- Clamps the upper end of a vise's support strut anywhere along the underside of a beam. The user loosens it, slides it and tightens it again at each new angle.
- Datum: the beam's underside, and the strut pin's axis, 24 mm below it.
- Beam: a T-slot along its middle, 11 mm wide between 5 mm lips, 18 mm wide and 8 mm high behind them.
- Strut eye: 16 mm across, 10 mm thick, with an 8 mm hole. The strut always leaves toward the beam's head end, between 3° toward the beam and 22° away from it.
- Strut force: up to 2.5 kN, push or pull, nearly along the slot.
- A spanner must reach the clamp at every angle.
- Oily surfaces; 1,500 a year.

The strut always leaves toward the head end, so the clamp belongs on the other side. I put a 10.5 mm hole 26 mm behind the pin for an M10 square-head bolt in the slot. The nut stays in the open, and a 20 mm washer clears the fork by 5 mm.

Friction has to hold the force. An M10 bolt at 50 N·m pulls about 25 kN, which gives 3.75 kN at 0.15 and 2.5 kN at an oily 0.10. That just covers the worst pull, so the nut must be properly tightened.

The part is milled from C45 bar, 24 mm wide. The fork has a 10.2 mm gap and a reamed 8 mm hole, and its root lies 13.5 mm from the pin to clear the eye. The foot is 10 mm thick and reaches 38 mm behind the pin. When the strut pushes, it tips the part about that end: 2.5 kN × 24 / 12 adds 5 kN at the bolt, well below its preload.

CAD program (FreeCAD, mm):

```python
"""Shoe, drawn upside down: the origin is on the pin's axis, the sole that meets
the beam's underside lies at z = -24, and +y runs away from the beam's head end."""

import FreeCAD as App
import Part
from FreeCAD import Vector

PIN_D = 8
FORK_X, FORK_R, FORK_GAP, FORK_ROOT, CLEVIS_T = 12, 11, 10.2, 13.5, 10
SHOE_DROP = 24
SHOE_L = 38
SHOE_BOLT_Y = 26


def block(x0, x1, y0, y1, z0, z1):
    return Part.makeBox(x1 - x0, y1 - y0, z1 - z0, Vector(x0, y0, z0))


def fork(reach):
    """Two cheeks about a pin along x, on a foot whose sole lies reach below the pin."""
    a = Vector(-FORK_X, -FORK_R, 0)
    b = Vector(-FORK_X, -FORK_R, -reach)
    c = Vector(-FORK_X, FORK_R, -reach)
    d = Vector(-FORK_X, FORK_R, 0)
    top = Part.Arc(d, Vector(-FORK_X, 0, FORK_R), a).toShape()
    outline = Part.Wire([*Part.makePolygon([a, b, c, d]).Edges, top])
    body = Part.Face(outline).extrude(Vector(2 * FORK_X, 0, 0))
    pin = Part.makeCylinder(
        PIN_D / 2, 2 * FORK_X + 2, Vector(-FORK_X - 1, 0, 0), Vector(1, 0, 0)
    )
    gap = block(
        -FORK_GAP / 2, FORK_GAP / 2, -FORK_R - 1, FORK_R + 1, -FORK_ROOT, FORK_R + 1
    )
    return body.cut(pin).cut(gap)


foot = block(-FORK_X, FORK_X, -FORK_R, SHOE_L, -SHOE_DROP, CLEVIS_T - SHOE_DROP)
bolt_hole = Part.makeCylinder(
    10.5 / 2, CLEVIS_T + 2, Vector(0, SHOE_BOLT_Y, -SHOE_DROP - 1)
)
shoe = fork(SHOE_DROP).fuse(foot).cut(bolt_hole).removeSplitter()

result = shoe
Part.show(result)
```
